A drone's camera platform floats on rubber dampers. This part carries one of the front dampers on the side of a bracket.
- Bracket: flat outer face, 6 mm thick, with an M3 thread through it.
- Damper: a soft spool, 5 mm bore, 7.4 mm long when free, lips 10.5 mm across. It is to be squeezed to 7 mm.
- The spool sits in a 9 mm hole of the platform's ear, 4 mm thick, whose middle is 5 mm from the bracket's face.
- An M3 screw with a 10.5 mm washer closes the outer end.
- Load: about 30 N across the axis, at the ear's middle.
- If the damper tears, the platform must still hang on.
- 300 a year.

A rigid pin right through the damper answers the last point: a torn spool leaves the ear hooked on metal, and the washer, wider than the ear's 9 mm hole, keeps it from coming off.

The pin is 5 mm in diameter, to fill the spool's bore, and 7 mm long. Washer and foot then stop on metal, so the squeeze is always 0.4 mm however hard the screw is turned. The foot is 7.5 mm across and 1.5 mm thick. It gives the spool a shoulder and puts the ear's middle at 1.5 + 3.5 = 5 mm.

A 3.2 mm hole passes the M3 screw that clamps post and washer to the bracket. At the pin's root, 30 N at 3.5 mm bends a section of 10 mm³ with about 10 MPa, so 6061-T6 is ample. It is turned and drilled from the pin's end in one go, and the tip is chamfered to enter the rubber.

CAD program (CadQuery, mm):

```python
"""Damper post."""

import cadquery as cq

M3_CLEAR = 3.2
DAMPER_LIP = 1.5
DAMPER_BORE = 5
DAMPER_POST_D = 7.5
POST_FEET = (1.5, 15.5)
EAR_T = 4
POST_SHANK = EAR_T + 2 * DAMPER_LIP


def turned(*profile):
    """A solid of revolution about z through (radius, z) corners."""
    return cq.Workplane("XZ").polyline(profile).close().revolve(360, (0, 0), (0, 1))


def damper_post_profile(foot):
    r, tip = DAMPER_BORE / 2, foot + POST_SHANK
    return [(r - 0.2, tip), (r, tip - 0.4), (r, foot), (DAMPER_POST_D / 2, foot), (DAMPER_POST_D / 2, 0)]


foot = POST_FEET[0]

result = turned(*damper_post_profile(foot), (M3_CLEAR / 2, 0), (M3_CLEAR / 2, foot + POST_SHANK))
```
